- Closes the foot of a vertical oil trap, a steel tube of 100 mm bore on a vacuum pump, and cools the mist baffle above it.
- Datum: the tube's axis and the sill of its Ø72 side port. All oil must run out over that sill.
- Above are vacuum and hot silicone oil mist. The baffle's copper rod, 24 mm across flats, stands on the axis. It unscrews for washing from an M10 stud, 15 mm deep in each part.
- Below is air. A water port's Ø14 nose comes in level, seen from above a quarter turn clockwise from the side port, 18.3 mm under the sill, and ends 4 mm from the axis.
- At 90° to it, from the side port's side, a Ø10 copper tube rises 2.5° inward. It ends 28 mm from the axis, 18.5 mm under the sill.
- Water: 5 L/min, up to 3 bar. No joint may have water on one side and vacuum on the other.
- Air pushes up with 0.1 N/mm² × 7,854 mm² = 0.79 kN.
- 200 a year.

The floor has to seal, drain and carry heat into water, so I turn it from solid copper, which conducts well and brazes to both tubes. Its flat top lies level with the sill, so no pool stays behind.

The rim is Ø99.8 and 6 mm thick, for a braze gap of 0.1 mm a side. Air loads that joint with only 785 / (π × 99.8 × 6) = 0.42 N/mm².

The water ways are drilled into a Ø70 hub below the rim. A 15 mm ring of air separates the hub from the trap wall, so a leaking water joint drips outside. Above the larger way, at least 10 mm of solid copper keeps water from vacuum.

The baffle stands on a Ø24 seat, 20 mm high, that matches its rod. The seat also holds nearly all of the 21 mm deep tapped hole. Drilled straight into the floor, that hole would break into the water.

The part in CadQuery (millimetres):

```python
"""Trap floor. Solid copper lies between its water ways and the vacuum, and air between their seams and its rim."""

from math import hypot, radians, tan
import cadquery as cq

BORE = 400
BRAZE_PLAY = 0.1
RISER_X = 440
RISER_BORE = 100
CONE_Z = 200
DIFFUSER_D = 76
DIFFUSER_BORE = 72
DIFFUSER_X = BORE / 2
FALL = 2.5
LAND_H, HUB_D, HUB_H, SEAT_H = 6, 70, 23, 20  # trap floor: brazed rim, water hub below, the baffle's seat above
BAFFLE_ROD_AF = 24
SEAT_THREAD = 18
COIL_D = 10
COIL_BORE = 8
SOCKET = 7
TAIL_LEAD = 15
TAIL_BEND = 20
PORT_NOSE = 14
TRAP_PORT_Z = 154
JET_ANGLE = 30
RISER_PORT_Z = CONE_Z + (RISER_X - RISER_BORE / 2 - DIFFUSER_X) * tan(radians(FALL))
TRAP_TOP = RISER_PORT_Z - DIFFUSER_BORE / 2  # level with the port's sill, so that all oil runs back
FORE_R = (DIFFUSER_D + COIL_D) / 2


def drop(width, angle=JET_ANGLE):
    """Height of a cone that widens by so much."""
    return width / tan(radians(angle))


TAIL_R = hypot(FORE_R, TAIL_LEAD + TAIL_BEND)
FORE_END = RISER_X - DIFFUSER_X - HUB_D / 2 + SOCKET - TAIL_R * tan(radians(FALL))
ON_DIFFUSER = cq.Location((DIFFUSER_X, 0, CONE_Z), (0, -FALL, 0))
TAIL = cq.Plane(ON_DIFFUSER * cq.Location((FORE_END, 0, -TAIL_R), (0, 90, 0)))  # its end, in the trap floor
HUB_SOCKET = TAIL.origin - TAIL.zDir * SOCKET - cq.Vector(RISER_X, 0, TRAP_TOP)
HUB_PORT = cq.Vector(0, HUB_D / 2, TRAP_PORT_Z - TRAP_TOP)
HUB_WAYS = [(HUB_PORT, cq.Vector(0, -1, 0), PORT_NOSE + BRAZE_PLAY, (HUB_D + COIL_BORE) / 2),
            (HUB_SOCKET, TAIL.zDir, COIL_D + BRAZE_PLAY, SOCKET + 1), (HUB_SOCKET, TAIL.zDir, COIL_BORE, HUB_D / 2)]


def drilled(blank, ways):
    """Each hole ends in the drill's point."""
    for mouth, way, d, depth in ways:
        end = mouth + way * depth
        shank = cq.Workplane(cq.Plane(end, normal=way)).circle(d / 2).extrude(-(depth + 1))
        point = cq.Solid.makeCone(d / 2, 0, drop(d / 2, 118 / 2), end, way)
        blank = blank.cut(shank).cut(cq.Workplane(obj=point))
    return blank


part = (
    cq.Workplane("XY").circle(RISER_BORE / 2 - BRAZE_PLAY).extrude(-LAND_H)
    .union(cq.Workplane("XY").circle(HUB_D / 2).extrude(-(LAND_H + HUB_H)))
    .union(cq.Workplane("XY").circle(BAFFLE_ROD_AF / 2).extrude(SEAT_H))
    .faces(">Z").workplane().hole(10, SEAT_THREAD)
    .faces(">Z").workplane().hole(8.5, SEAT_THREAD + 3)
)

result = drilled(part, HUB_WAYS)
```
